A waiter robot's head is a hollow plastic ball in two halves. One inner part must hold the shells and the face electronics on the neck. Positions are from the ball's centre.

1. Neck: a flange 76 mm across, its top 100 mm below and its axis 54 mm behind. It has four M5 threads on a 60 mm circle and a central cable bush with a 23 mm rim.
2. Front shell: three lugs with M4 threads at 134 mm radius, one at the top and two low, 35 degrees below level. Their seats face back, 22.26 mm ahead.
3. Rear shell: held by one M5 screw line through the centre.
4. Face board: four M3 standoffs, 90 mm to each side, at 57 mm above and 3 mm below. Its plug is behind it, 60 mm up on the midline.
5. Stay within 145 mm of the front-to-back axis.
6. Staff may push the head with 100 N, level with its centre.

Quantity: 60 yearly.

All the face and shell fixings can share one upright plane, and the neck needs a level one. So one sheet with one bend does it: 4.76 mm 5052 aluminium, laser-cut, its foot folded back. The inside radius is 7.2 mm, one and a half times the thickness, so that the bend doesn't crack.

The foot is 76 mm wide like the flange. 100 N at the ball's centre, 100 mm up, bends it with 10 N m. At the front pair of screw holes that is 41 MPa, far below yield. A 24 mm hole passes over the cable bush's rim.

The web tapers toward the top lug and stays within 142 mm of the axis. Its M3 holes are tapped, and nine turns in this sheet are plenty for the standoffs. A 44 mm window on the midline lets the face lead through to its plug, and two 60 mm windows take out weight.

CAD program (OpenSCAD, mm):

```openscad
/* Head frame. The origin lies on the web's back face, 17.5 mm ahead of the ball's centre; x runs across, y up and z forward. */

$fn = 96;
eps = 0.01;

PLATE = 4.76;
CLEAR_4 = 4.5;
CLEAR_5 = 5.5;
HEAD_AT = [0, -18, 1044];
EYE_Y = 27;
// head frame
FRAME_Z = 17.5;
FRAME_T = PLATE;
FRAME_FOOT_Y = -100;
FRAME_FOOT_W = 76;
FRAME_FOOT_L = 110;
FRAME_BEND = 7.2;
FRAME_EDGE = [[112, -86], [124, -68], [102, 72], [14, 141]];
FRAME_WINDOWS = [[0, 62, 44], [52, -10, 60], [-52, -10, 60]];  // x, y, diameter
LUG_ANGLES = [90, 215, 325];
LUG_R = 134;
BUSH_ROOM = 4;  // a hole that passes a cable bush's rim is this much wider than the bush's own
NECK_Y = 36;
NECK_PCD = 60;
LOOM_HOLE = 20;
FACE_BOARD_HOLES = [for (x = [-90, 90], y = [-30, 30]) [x, y]];

function ring(d, count = 4, start = 45) =
    [for (k = [0:count - 1]) d / 2 * [cos(start + 360 * k / count), sin(start + 360 * k / count)]];

function arc(centre, r, from, to, steps = 24) =
    [for (i = [0:steps]) let (a = from + (to - from) * i / steps) centre + r * [cos(a), sin(a)]];

// Holes along z at those places, from z = 0 down through the sheet.
module bore(d, places) {
    for (p = places)
        translate([p[0], p[1], -FRAME_T - eps])
            cylinder(d = d, h = FRAME_T + 2 * eps);
}

FRAME_TAPS = [for (p = FACE_BOARD_HOLES) [p[0], p[1] + EYE_Y]];
FRAME_FOOT = [0, FRAME_FOOT_Y + FRAME_T, HEAD_AT[1] - NECK_Y - FRAME_Z];  // over the neck
LUG_SCREWS = [for (a = LUG_ANGLES) LUG_R * [cos(a), sin(a)]];

module web() {
    linear_extrude(FRAME_T)
        offset(r = 8) offset(delta = -8)
            polygon(concat(
                FRAME_EDGE,
                [for (i = [len(FRAME_EDGE) - 1:-1:0]) [-FRAME_EDGE[i][0], FRAME_EDGE[i][1]]]
            ));
}

// The folded sheet, its section drawn with y across and z up.
module foot() {
    bend = [FRAME_FOOT_Y + FRAME_T + FRAME_BEND, -FRAME_BEND];
    rotate([90, 0, 90])
        linear_extrude(FRAME_FOOT_W, center = true)
            polygon(concat(
                [[FRAME_FOOT_Y + 20, FRAME_T]],
                arc(bend, FRAME_BEND + FRAME_T, 90, 180),
                [[FRAME_FOOT_Y, -FRAME_FOOT_L], [FRAME_FOOT_Y + FRAME_T, -FRAME_FOOT_L]],
                arc(bend, FRAME_BEND, 180, 90),
                [[FRAME_FOOT_Y + 20, 0]]
            ));
}

difference() {
    union() {
        web();
        foot();
    }
    translate([0, 0, FRAME_T]) {
        for (w = FRAME_WINDOWS)
            bore(w[2], [[w[0], w[1]]]);
        bore(CLEAR_4, LUG_SCREWS);
        bore(CLEAR_5, [[0, 0]]);
        bore(3, FRAME_TAPS);
    }
    translate(FRAME_FOOT) rotate([-90, 0, 0]) {
        bore(CLEAR_5, ring(NECK_PCD));
        bore(LOOM_HOLE + BUSH_ROOM, [[0, 0]]);
    }
}
```
